A rocking roller carrier has cross walls that hold its two fixed axles. This is the innermost one, next to the machine's frame.

Datum: x = 0 on the frame plate's face, y = 0 midway between the axles, heights from the axles' centre line.

- Axles: 39.97 mm across at y = ±98, with their ends at x = 2.1. Each has a slot 5 mm wide and 6 deep facing the other axle, from x = 7.1 to 12.1.
- A keeper strip, 167.6 × 30 × 4.76 mm, lies in both slots and takes two M8 screws at y = ±40.
- Free rollers bear on this wall from x = 28.1 outward.
- Side walls: inner faces at y = ±190.6, from −55 to +55.
- The carrier rocks 2° either way about an axis along y at x = 203.
- Side thrust at one axle: 27.5 kN. The floor is 90 mm below.
- 40 a year.

Side thrust bends this wall between the side walls, 381 mm apart. Treated as simply supported, 27.5 kN at one axle gives 1.93 kN m. Beside the bore 64.7 mm of height is left, so 24 mm of thickness means 310 MPa, under the 345 of S355. Welding the ends to the side walls lowers it.

That thickness leaves 4.1 mm to the frame, of which rocking uses about 2. The keeper strip would not fit there, so it lies in a recess 31 mm high and 8 deep, whose floor is level with the slots' outer sides. Two tapped M8 holes hold the strip.

The axle bores are 40.3 mm. The wall is bored before welding, and the play takes up what the heat moves.

The outline is a plain rectangle of 381.2 × 105 mm, plasma-cut from 25.4 mm plate and faced.

CAD program (CadQuery, mm):

```python
"""Inner cheek.

x here is the brief's y, and y is the height over the floor, with the axles at 90.
z = 0 is the face next to the frame, at the brief's x = 4.1, and z runs outward.
"""

import cadquery as cq

LEAD = 0.8  # lead-in chamfer of bores and shaft ends
ROLLER_D = 180
AXLE_Z, AXLE_D = ROLLER_D / 2, 40
AXLE_BORE = AXLE_D + 0.3  # the cheeks are bored loose and welded on mandrels; the play takes up what they move
ROW_Y = 98
ROWS = (-ROW_Y, ROW_Y)
WALL_Y = 190.6
WALL_Z0 = 35
INNER_T = 24
INNER_Z1 = 140
KEEPER_SCREW = 8
KEEPER_RECESS_W = 31
KEEPER_RECESS = 8
KEEPER_HOLES = [(y, AXLE_Z) for y in (-40, 40)]
AXLES = [(y, AXLE_Z) for y in ROWS]

# Fitting bores with a lead-in.
cheek = (
    cq.Workplane("XY")
    .moveTo(0, (WALL_Z0 + INNER_Z1) / 2)
    .rect(2 * WALL_Y, INNER_Z1 - WALL_Z0)
    .pushPoints(AXLES)
    .circle(AXLE_BORE / 2)
    .extrude(INNER_T)
    .faces("<Z")
    .edges("%CIRCLE")
    .chamfer(LEAD)
)

keeper_recess = (
    cq.Workplane("XY")
    .moveTo(0, AXLE_Z)
    .rect(2 * ROW_Y, KEEPER_RECESS_W)
    .extrude(KEEPER_RECESS)
)
keeper_holes = (
    cq.Workplane("XY")
    .pushPoints(KEEPER_HOLES)
    .circle(KEEPER_SCREW / 2)
    .extrude(INNER_T)
)

result = cheek.cut(keeper_recess).cut(keeper_holes)
```
